On an electric drone at up to 104 V, each motor's fuse and cable lugs sit on two copper bars, and fingers must be kept off them; 480 covers are needed a year. The datum is the middle of a bar support in plan, 29 mm above its foot; the support is 32 wide, 16 long and 55 high, with an M4 thread in its side face, level with the datum; the bars run lengthwise through it, 10 thick, 12 above and below the datum. Terminals lie 20 and 34 mm along the bars, the fuse and its lug stand out to 35.3 mm from the bars' mid-plane, and two 9 mm leads leave their lugs at bar height, slanting outward at 45 degrees as they go along the bars; the one nearest the support starts 44.7 mm along and 31.7 out. There are 29 mm free below, 28 above and 88 along the bars, and the cover must come off sideways with the leads connected.

The shape is a thin box with odd openings, and it has to insulate, so it is printed in PA12, open side up. At 480 a year a mould isn't worth its price.

The box reaches from the bars out to 40 mm, with walls of 2, so 2.7 mm stay free over the lug. It is 53 high and covers from 6 to 68 mm along the bars, past both terminals.

Two slots, level with the bars, start at 44 mm in the outer wall and run out through the end wall. They are open toward the bars, so the cover draws off past the leads. They are 11 mm wide: enough for a 9 mm lead, and narrower than a 12 mm test finger.

Between the slots hangs a tongue, 13 wide, which runs 24 mm along the outer wall and then 34 mm in toward the bars. With plain walls of 2, about 1 N at its end twists it aside by 1 mm, and a 12 mm finger gets in; 10 N bends the slots' outer lips by over 1 mm too. So three ribs, 8 wide and 16 deep, run inside the outer wall from end to end: one midway between the slots and one in each long corner. 10 N at the bar end, 25.5 mm from a rib's middle, twists its 58 mm by 10 x 25.5 x 58 / (600 x 2200) = 0.011 rad (shear modulus 600 MPa, torsion constant 2200 mm4), which is 0.29 mm there; bending adds less than 0.1. Each side of a slot thus gives less than 0.4 mm, and the slot stays under 12 mm.

The ribs pass the lugs' barrels, 10 across, with at least 1.5 mm to spare, and end 1 mm short of the fuses' insulating bushes.

The slots' start at 44 mm clears the leads: at the outer wall's inner face the nearest lead's edge is at 44.7 + 6.3 - 6.4 = 44.6 mm.

A 3 mm tab lies on the support's side face and takes one M4 screw. The box is cut out round the support, which keeps it from turning.

CAD program (build123d, mm):

```python
"""Busbar cover. Over one motor's fuse and lugs. The origin lies in the insulator that it is screwed to, midway between the bars. It draws off along +X, past the leads."""

from build123d import *

BAR_Z = (41, 17)
BAR_PLAY = 0.5
BAR_MID = sum(BAR_Z) / 2
INSULATOR_SIZE = (32, 16, 55)
COVER_X, COVER_ENDS, COVER_H, COVER_WALL, COVER_TAB, COVER_NOTCH, COVER_NOTCH_AT = (5.5, 40), (6, 68), 53, 2, 3, 11, 44  # from an insulator's middle
COVER_RIB, COVER_RIB_AT = (16, 8), (-22.5, 0, 22.5)  # depth and width; heights from the middle
CLEAR = {3: 3.4, 4: 4.5, 5: 5.5, 6: 6.6, 8: 9, 10: 11, 12: 12.5}
CUT = Mode.SUBTRACT


def facing(point, way):
    return Plane(origin=point, z_dir=way).location


(inner, outer), (near, far), post = COVER_X, COVER_ENDS, INSULATOR_SIZE[0] / 2
corner = (Align.MIN, Align.MIN, Align.CENTER)
with BuildPart() as cover:
    with Locations((inner, near)):
        Box(outer - inner, far - near, COVER_H, align=corner)
    chamfer(cover.edges().group_by(Axis.X)[-1], 1)
    with Locations((0, near + COVER_WALL)):
        Box(outer - COVER_WALL, far - near - 2 * COVER_WALL, COVER_H - 2 * COVER_WALL, align=corner, mode=CUT)
    with Locations(*[(outer - COVER_WALL, near, height) for height in COVER_RIB_AT]):  # keep a finger from spreading the slots
        Box(COVER_RIB[0], far - near, COVER_RIB[1], align=(Align.MAX, Align.MIN, Align.CENTER))
    Box(2 * post, INSULATOR_SIZE[1] + BAR_PLAY, COVER_H, mode=CUT)
    with Locations((post, -INSULATOR_SIZE[1] / 2)):
        Box(COVER_TAB, INSULATOR_SIZE[1] / 2 + near, COVER_H / 2, align=corner)
    with Locations(*[(0, COVER_NOTCH_AT, height - BAR_MID) for height in BAR_Z]):  # for the leads
        Box(outer, far, COVER_NOTCH, align=corner, mode=CUT)
    with Locations(facing((0, 0, 0), (1, 0, 0))):
        Hole(CLEAR[4] / 2)

result = cover.part
```
